- The straight body of a connecting rod that works the elbow of a welding robot from a crank at its shoulder.
- Ends: two steel eyes, 46 mm in outside diameter and 20 mm wide, with parallel axes 600 mm apart. They are joined to it for good.
- Load: up to 8.1 kN, push and pull alternately, with the linkage folded against its stop.
- Room: the robot's lower arm lies beside the rod. Folded, the rod's centre line comes within 55 mm of the arm's, and the arm's back stands 28 mm out from its own centre line.
- Open to spatter and dust.
- 1,200 a year.

A push rod 600 mm long fails by buckling before it crushes, so a hollow section suits it better than a bar. I use S355 tube, 36 × 18 mm with 2.5 mm walls, which welds readily to the eyes.

Its area is about 220 mm², so 8.1 kN gives 37 MPa. About its weak axis it buckles at π² × 210,000 × 10,000 / 600² = 58 kN, seven times the load.

The 36 mm side lies in the plane of the linkage. Folded, the rod's face is 55 − 18 = 37 mm from the arm's centre line, 9 mm clear of its back.

At 18 mm the tube is 1 mm narrower than the eyes on each side, which leaves a ledge for a fillet weld, but too small a one. Both ends are coped to the eyes' 46 mm circle, so the weld follows a close joint instead of filling a gap. Over its tips the tube measures about 567 mm.

With a fillet alone, the joint to the eyes would be too weak. Along the flat sides a 1 mm ledge takes a fillet of 1 mm leg, which is 0.7 mm through its throat, against a wall of 2.5 mm. At that size round the tube's 96 mm girth, 8.1 kN gives 8,100 / (0.7 × 96) = 120 MPa, now in push and now in pull, and a fillet weld soon cracks from its root under that. So both coped ends are bevelled all round the outside, 2 mm deep and no less than 1.6 mm at the corners. The bevel opens at 45° to the eye along the flat sides, and at 67° on the narrow ones, where the eye falls away. A TIG weld fills it and melts the thin edge left at its root, so that it goes through the full 2.5 mm. It bears the same 37 MPa as the wall.

CAD program (OpenSCAD, mm):

```openscad
// Rod tube.

$fn = 96;
eps = 1;

LOWER_ARM = 600;

EYE_R = 23;
ROD_DEEP = 36;
ROD_WIDE = 18;
ROD_WALL = 2.5;
ROD_CORNER = 7;
ROD_START = 12;
ROD_BEVEL = 2;  // depth in the wall; the TIG weld to each eye goes through the full wall

function unit(v) = v / norm(v);

module rounded_rectangle(deep, wide, corner) {
    offset(r = corner)
        square([deep - 2 * corner, wide - 2 * corner], center = true);
}

// Turns z to point along dir.
module point_along(dir) {
    rotate([0, acos(dir.z / norm(dir)), atan2(dir.y, dir.x)])
        children();
}

// Cope for the eye, with the cones that bevel the flat sides.
module cope() {
    half = ROD_WIDE / 2 + eps;
    edge = ROD_WIDE / 2 - ROD_BEVEL;
    rim = EYE_R + half - edge;
    rotate([90, 0, 0])
        rotate_extrude()
            polygon([
                [0, -half], [rim, -half], [EYE_R, -edge],
                [EYE_R, edge], [rim, half], [0, half]
            ]);
}

// Flat mills for the bevel across the narrow sides and the corners of both ends.
module weld_bevels() {
    corner = ROD_CORNER - ROD_BEVEL;
    for (u = [-1, 1], v = [-1, 0, 1]) {
        wall = unit([u, v, 0]);
        x = u * (ROD_DEEP / 2 - ROD_CORNER) + corner * wall.x;
        y = v * (ROD_WIDE / 2 - ROD_CORNER) + corner * wall.y;
        for (end = [[0, 1], [LOWER_ARM, -1]]) {
            eye = [x, 0, end[1] * sqrt(EYE_R * EYE_R - x * x)];
            translate(eye + [0, y, end[0]])
                point_along(wall - unit(eye))  // midway between wall and eye
                    cylinder(r = 15, h = 10);
        }
    }
}

difference() {
    translate([0, 0, ROD_START])
        linear_extrude(LOWER_ARM - 2 * ROD_START)
            difference() {
                rounded_rectangle(ROD_DEEP, ROD_WIDE, ROD_CORNER);
                rounded_rectangle(ROD_DEEP - 2 * ROD_WALL, ROD_WIDE - 2 * ROD_WALL, ROD_CORNER - ROD_WALL);
            }
    for (level = [0, LOWER_ARM])
        translate([0, 0, level])
            cope();
    weld_bevels();
}
```
